- Function: the cap under a tubular filter element in a compressed-air bowl. It clamps the element and keeps the swirling air from stirring up the water collected below.
- Datum: the element's lower face, 25 mm outside and 18 mm bore.
- A post inside the bore ends 8 mm above the datum, with an M4 thread facing down. This part must stop against it, so that the element's upper seal is squeezed by a fixed amount.
- The screw is M4 × 8 with a pan head 8 mm wide and 3.1 mm high.
- The bowl's bore is 32.8 mm at the datum and 32.4 mm at 10 mm below it. Water runs down its wall and must get past.
- Drain parts reach up to 27 mm below the datum.
- Water and oil mist, −5 to 60 °C. Removed every year or two.
- 100,000 a year.

Nothing here is heavily loaded, but the part lives in water and oil, so it is moulded in acetal with walls of about 2 mm.

A hollow hub rises 8 mm into the element and meets the post. Tightening the screw therefore stops hard at one height, and the element's seal is never crushed. At its foot the hub is 17.7 mm in diameter, which centres the element in its 18 mm bore. The screw passes a 4.5 mm hole in the hub's roof and its head sits up inside the hollow.

Outside the element a skirt flares from 25.6 mm to 30 mm diameter and ends 10 mm below the datum. It sheds drops towards the bowl's wall and leaves a gap of 1.2 mm there: enough for water to run down, but narrow enough to keep most of the swirl above. The underside is open, so the part pulls off a plain core.

CAD program (build123d, mm):

```python
"""Baffle."""

from build123d import *

ELEMENT = (25, 18, 26.5)
BAFFLE_R, BAFFLE_H, BAFFLE_HUB, BAFFLE_T = 15, 10, 8, 2


def sketch(points, plane=Plane.XZ):
    """A closed outline; a third number rounds that corner."""
    with BuildSketch(plane) as outline:
        Polygon(*[p[:2] for p in points], align=None)
        for x, y, radius in [p for p in points if len(p) == 3]:
            fillet(outline.vertices().sort_by_distance((x, y, 0))[0], radius)
    return outline.sketch


r, t, spigot_r = ELEMENT[0] / 2, BAFFLE_T, ELEMENT[1] / 2 - 0.15
with BuildPart() as baffle:
    revolve(sketch([(2.25, BAFFLE_HUB), (6.4, BAFFLE_HUB, 1.5), (spigot_r - 0.1, 2), (spigot_r, 0), (r + 0.3, 0), (BAFFLE_R, 1.2 - BAFFLE_H), (BAFFLE_R, -BAFFLE_H), (BAFFLE_R - t, -BAFFLE_H),
                    (r + 0.8 - t, -t, 1), (spigot_r - t + 0.2, -t, 1), (spigot_r - t - 0.1, 1.5), (5, BAFFLE_HUB - t, 0.5), (2.25, BAFFLE_HUB - t)]), Axis.Z)

result = baffle.part
```
